- Near the end of an air cylinder's stroke this part enters a seal and traps air, which slows the piston over about the last 20 mm.
- Positions are measured from the floor of the recess in the piston's face, outward along the rod.
- It fits a 13.96 mm rod journal and is clamped between that floor and a 20 mm rod shoulder (or a 21 mm washer) at 30 mm, with 11.7 kN.
- A rubber buffer lies on the floor. Its inner web, 1.8 mm thick with a 23.4 mm bore, must be held down by this part.
- At the stroke's end the seal's lip is at about 7 mm. The lip runs on 28 mm and is 27 mm wide when free. Beyond it is a 30 mm pocket.
- Greased; filtered air, up to 0.5 m/s.
- Two to a cylinder, 400 a year.

The clamped length is 30 mm. The 28 mm running face ends at 27 mm, and a nose tapers to 25 mm over the last 3 mm. The nose enters the 27 mm lip freely and spreads it gently. Contact starts about 21 mm before the end.

At the piston end, a neck 24 mm across and 1.5 mm long passes through the buffer's bore. The 28 mm shoulder above it squeezes the 1.8 mm web by 0.3 mm, so the buffer needs no screw or glue.

The clamping force bears on a ring of 15 to 20 mm at the nose: 11,700 / 136 = 86 MPa, which is easy for steel. Free-cutting steel turns and reams well, and zinc plating under grease is enough in filtered air. The 14 mm bore has a lead-in at both ends.

The part in CadQuery (millimetres):

```python
"""Cushion sleeve."""

import cadquery as cq

LEAD_IN, SMALL_EDGE = 0.5, 0.3
JOURNAL_D = 14
SLEEVE_D, SLEEVE_L, SLEEVE_NOSE_D, SLEEVE_NOSE_L = 28, 30, 25, 3  # cushions the last 21 mm
SLEEVE_NECK_D, SLEEVE_NECK_L = 24, 1.5  # pinches the buffer's web


def half_section(*points):
    """Half of a round piece's section, as (diameter, z)."""
    return cq.Workplane("XZ").polyline([(d / 2, z) for d, z in points]).close()


sleeve = half_section(
    (JOURNAL_D + 2 * SMALL_EDGE, 0),
    (SLEEVE_NECK_D - 2 * SMALL_EDGE, 0),
    (SLEEVE_NECK_D, SMALL_EDGE),
    (SLEEVE_NECK_D, SLEEVE_NECK_L),
    (SLEEVE_D, SLEEVE_NECK_L),
    (SLEEVE_D, SLEEVE_L - SLEEVE_NOSE_L),
    (SLEEVE_NOSE_D, SLEEVE_L),
    (JOURNAL_D + 2 * LEAD_IN, SLEEVE_L),
    (JOURNAL_D, SLEEVE_L - LEAD_IN),
    (JOURNAL_D, SMALL_EDGE),
).revolve(360, (0, 0, 0), (0, 1, 0))

result = sleeve
```
